A round robot vacuum of 1 kg runs into walls at 0.26 m/s, and this piece is the fixed front half of its side wall that takes the knock. Heights are from the floor, radii from the body's centre. It continues the rear wall's outline (radius 140 at height 12.5, 139.2 at 58, a ridge at radius 131.3 and height 61); that wall ends 9 behind the centre at the top and 8.5 at the bottom, and an open gap should show between them. The deck's edge stands at radius 126.4, and the chassis wall behind the band at 135.4, up to height 24. Three 2.2 x 8 screws come from below at radius 130.5, at 25, 90 and 155° from the right-hand side; their heads seat at 45.2, under sockets 5.4 wide at the mouth, at 48, and 5.05 at the floor, at 47. We need 100,000 a year.

The knock is ½ x 1 x 0.26² = 0.034 J, small but repeated for years, and the piece is seen from every side. Moulded ABS gives the toughness and the finish.

It is a half ring with a 2.3 mm wall and an inward lip on top. The lip ends at radius 127.7, 1.3 from the deck's edge, and the ends stop 1.5 behind the centre at the bottom and 1 at the top, which leaves a gap of 7 at the bottom and 8 at the top to the rear wall.

Three bosses, 4.8 across at the tip, hang from the lip into the sockets at 47. The screws bite 6.2 mm there, and none shows outside.

Six upright ribs, 1.4 thick at their upper end, stand behind the wall and end about 0.5 from the top of the chassis wall. In a bump the band bends by that much and then rests on the chassis, so its screws don't take the whole blow. Everything inside draws downward off one core.

CAD program (FreeCAD, mm):

```python
"""Front band."""

import math
import FreeCAD as App
import Part
from FreeCAD import Vector

DRAFT = 0.6  # bosses and the band's ends
WALL = 2.3  # shell and band
PILOT = 1.75  # for 2.2 tapping screws
BOSS = 4.8
RADIUS = 140
HEIGHT = 62
HEM = 12.5  # lower edge of the side wall
SHOULDER = 58  # where the rim's slope meets the side wall
SHOULDER_R = RADIUS - 0.8
CREST = (131.3, 61)  # radius and height of the rim's ridge
LEDGE = 60.3  # the step inside that ridge
SHOULDER_STEP = (138, 58.6)  # radius and height at which the slope steps down to the shoulder
GAP = (-9, -1)  # the gap between rear wall and band, along y
INNER_R = 135.4  # the wall behind the gap
BAND_INNER = 127.7
BAND_ANGLES = (25, 90, 155)  # its screws
BAND_SCREW_R = 130.5
BAND_RIBS = (10, 45, 68, 112, 135, 170)  # they bear on the chassis wall in a bump
TUBE_TOP = 47
BAND_SCREWS = [(BAND_SCREW_R * math.cos(math.radians(a)), BAND_SCREW_R * math.sin(math.radians(a))) for a in BAND_ANGLES]


def lean(height, draft=DRAFT):
    """How far a drafted side moves over a height."""
    return abs(height) * math.tan(math.radians(draft))


def outline(*corners):
    """A polygon of (radius, height) on the -y side; a third number rounds that corner."""
    points = [Vector(0, -c[0], c[1]) for c in corners]
    pieces = []  # start, middle and end of each corner
    for i, (corner, p) in enumerate(zip(corners, points)):
        if len(corner) == 2:
            pieces.append((p, None, p))
            continue
        r = corner[2]
        u = (points[i - 1] - p).normalize()
        v = (points[(i + 1) % len(points)] - p).normalize()
        half = u.getAngle(v) / 2
        t = r / math.tan(half)
        middle = p + (u + v).normalize() * (r / math.sin(half) - r)
        pieces.append((p + u * t, middle, p + v * t))
    edges = []
    for i, (start, middle, end) in enumerate(pieces):
        if middle is not None:
            edges.append(Part.Arc(start, middle, end).toShape())
        edges.append(Part.LineSegment(end, pieces[(i + 1) % len(pieces)][0]).toShape())
    return Part.Face(Part.Wire(edges))


def turned(*corners):
    """A profile of (radius, height) revolved about z."""
    return outline(*corners).revolve(Vector(0, 0, 0), Vector(0, 0, 1), 360)


def drafted_disc(d, spot, z0, z1, draft=DRAFT):
    """A disc at full size on z0, drawn up to z1 with its side leaning in."""
    h = z1 - z0
    return Part.makeCone(d / 2, d / 2 - h * math.tan(math.radians(draft)), h, Vector(*spot, z0))


def bosses(body, spots, root, tip, floor):
    """Screw bosses from root to tip, cored up to floor, with a lead-in."""
    body = body.multiFuse([drafted_disc(BOSS, s, tip, root, -DRAFT) for s in spots]).removeSplitter()
    for s in spots:
        body = body.cut(drafted_disc(PILOT + 0.05, s, tip, floor))
        body = body.cut(drafted_disc(PILOT + 0.6, s, tip, tip + 0.4, 40))
    return body


def ahead_of(y, z0, z1):
    side = Part.makePolygon([
        Vector(-2 * RADIUS, y, z0),
        Vector(-2 * RADIUS, 2 * RADIUS, z0),
        Vector(-2 * RADIUS, 2 * RADIUS, z1),
        Vector(-2 * RADIUS, y + lean(z1 - z0), z1),
        Vector(-2 * RADIUS, y, z0),
    ])
    return Part.Face(side).extrude(Vector(4 * RADIUS, 0, 0))


def rim_profile():
    """Corners from the ledge over the ridge and down the side wall."""
    return [(CREST[0] - 0.4, LEDGE), (CREST[0] - 0.3, CREST[1] + 0.1, 0.4), (*SHOULDER_STEP, 0.4), (SHOULDER_STEP[0] + 0.05, SHOULDER), (SHOULDER_R, SHOULDER, 0.9), (RADIUS, HEM)]


def band_half():
    return ahead_of(GAP[1] - 0.5, HEM - 1, HEIGHT)


def band_rib():
    """A rib on the x axis, at full size on top and leaning in downwards."""
    x0, x1, y = INNER_R + 0.2, RADIUS - 1.2, 0.7
    top, bottom = SHOULDER - 0.6, HEM + 3
    d = lean(top - bottom, 0.5)
    rib = Part.makeWedge(x0 + d, bottom, -y + d, -y, x0,
                         x1 - d, top, y - d, y, x1)
    rib.rotate(Vector(0, 0, 0), Vector(1, 0, 0), 90)  # the wedge is built along y
    return rib


under = CREST[1] - WALL
band = turned((BAND_INNER, under - 0.9), (BAND_INNER + 0.1, LEDGE, 0.6), *rim_profile(),
              (RADIUS - WALL, HEM), (SHOULDER_R - WALL, SHOULDER - 1.4), (CREST[0], under))
band = band.common(band_half())
band = bosses(band, BAND_SCREWS, under + 0.4, TUBE_TOP, under - 0.5)
rib = band_rib()
band = band.multiFuse([rib.rotated(Vector(0, 0, 0), Vector(0, 0, 1), a) for a in BAND_RIBS])

result = band.removeSplitter()
Part.show(result)
```
